On a tracked machine, belt and chain pull each wheel axle toward the machine's middle. This part holds the axle's outer end against that pull and lets it be adjusted. Distances are from the axle's centre, toward the middle.

- Axle: 19.96 mm diameter, a close fit.
- Adjustment: 5 mm either way.
- A fixed M8 bolt at 83.2 mm, in the middle setting, clamps the part to the frame under a 16 mm washer.
- A cam turns about a fixed bolt at 181.2 mm and pushes against the part's end, touching it about 166.5 mm from the axle. Its edge is made of arcs of 11.1, 14.5 and 17.9 mm radius, whose centres lie 2.4 mm off the bolt's.
- The frame guides it between two ribs, 40.6 mm apart and 3 mm high, which begin 65 mm from the axle in the middle setting.
- Load: about 5 kN along it, and 1.4 kN upwards into the ribs.
- Under a cover, but damp. 4,000 a year.

This is a strut, so I use a flat bar of S355, 40 mm wide and 5 thick, laser cut and zinc plated. The width leaves 0.3 mm a side between the ribs, which take the vertical load. They guide 3 mm of its thickness. Between the axle and the ribs, 70 mm with the axle fully out, that load bends the bar edgewise: 1,400 × 70 / (5 × 40² / 6) = 74 MPa. The 5 kN adds 25 MPa, and S355 yields at 355.

The axle's hole is reamed to 20 mm and sees 5,000 / (20 × 5) = 50 MPa. Over the 166 mm between axle and cam the bar would buckle at about 31 kN, six times the load.

The M8 bolt passes through a slot 9 mm wide with 10 mm of travel, which gives the 5 mm either way. The tail is hollowed to a radius of 30 mm. That is larger than any arc of the cam, so each one bears inside the hollow. The nose has 10 mm chamfers.

The model, in build123d:

```python
"""Axle bar. The origin is on the axle, and the machine's middle lies toward -x; AXLE_Y, CAM_Y and POST_Y count from that middle. The slot lets the bar slide with the axle, and the hollow tail rests on the cam."""

import math
from build123d import *

CLEAR = {3: 3.4, 4: 4.5, 5: 5.5, 6: 6.6, 8: 9}  # clearance holes, ISO 273
TOOTH_PITCH = 11.18  # of the belt's inner teeth
RUN_TEETH = 36
AXLE_Y = RUN_TEETH * TOOTH_PITCH / 2
WHEEL_BEARING = (20, 42, 12, 27)  # 6004: bore, outside, width, inner ring
TAKE_UP = 5  # each axle slides so far either way: the rear one sets the drive chains, then the front one the belts
BAR_W, BAR_T, BAR_NOSE, BAR_CORNER, BAR_SEAT_R = 40, 5, 30, 10, 30
CAM_Y = 20
CAM_R = 14.5
CAM_RISE = 3.4
POST_Y = 118
CAM_OFFSET = CAM_RISE / math.sqrt(2)

length = BAR_NOSE + AXLE_Y - CAM_Y
with BuildPart() as bar:
    with BuildSketch() as flat:
        with Locations((BAR_NOSE - length / 2, 0)):
            Rectangle(length, BAR_W)
        chamfer(flat.vertices().group_by(Axis.X)[-1], BAR_CORNER)
        with Locations((CAM_Y - AXLE_Y - math.sqrt((BAR_SEAT_R - CAM_R) ** 2 - CAM_OFFSET**2), 0)):
            Circle(BAR_SEAT_R, mode=Mode.SUBTRACT)
        fillet(flat.vertices(), 2)
        Circle(WHEEL_BEARING[0] / 2, mode=Mode.SUBTRACT)
        with Locations((POST_Y - AXLE_Y, 0)):
            SlotCenterToCenter(2 * TAKE_UP, CLEAR[8], mode=Mode.SUBTRACT)
    extrude(amount=BAR_T)

result = bar.part
```
